By turning this part by hand, a farmer shifts a plough's frame sideways on its slide.

Measured from the outer face of the carrier's 15 mm end plate, inward:
- The end plate has a 30.5 mm hole, with a 4 mm thrust bearing of 30 mm bore on each side.
- Outside, a handle boss takes 35 mm of the part beyond the bearing, and is welded to it. Its bar is 250 mm long.
- Inside, a 25 mm collar follows the bearing, and is pinned 34 mm from the datum by a 6 mm spring pin.
- A nut block on the sledge, 60 mm long and threaded to suit, has its middle between 80 and 400 mm from the datum.

The sledge resists with 13.5 kN either way. It must stay where it is set, and need no more than 200 N at each end of the bar. Dirt reaches it. Yearly need: 500.

The part must push, pull and hold without a lock, so a single-start screw suits. M30 x 3.5 fits the bearings and the plate's hole. Its lead angle is 2.3°, while friction of 0.15 holds up to about 10°, so the load can't turn it back. Moving 13.5 kN takes about 40 Nm, or 160 N at each end of the 250 mm bar.

Bright S355 bar is strong enough: 13.5 kN over the thread's 561 mm² is 24 MPa. It is cropped to 485 mm and threaded over 405 mm. The plain 80 mm runs through boss, bearings and plate. With the nut at its far end the screw still reaches 16 mm beyond it.

A 6 mm cross hole, 73 mm from the handle end, takes the collar's pin. It is only drilled, since the spring pin spreads to sit tight.

The part in FreeCAD (millimetres):

```python
"""Spindle, along z from its handle end, which lies 39 mm outside the end plate's outer face."""

import FreeCAD as App
import Part
from FreeCAD import Vector

MEDIUM = 15
SPINDLE = 30
SPINDLE_LENGTH = 485
THRUST = (47, 4)
COLLAR = (50, 25)
SPINDLE_SOCKET = 35
SPINDLE_HOLE = SPINDLE_SOCKET + MEDIUM + 2 * THRUST[1] + COLLAR[1] - 10
ROLL_PIN = (6, 50)

cross_hole = Part.makeCylinder(
    ROLL_PIN[0] / 2, 2 * SPINDLE, Vector(-SPINDLE, 0, SPINDLE_HOLE), Vector(1, 0, 0)
)

result = Part.makeCylinder(SPINDLE / 2, SPINDLE_LENGTH).cut(cross_hole)
Part.show(result)
```
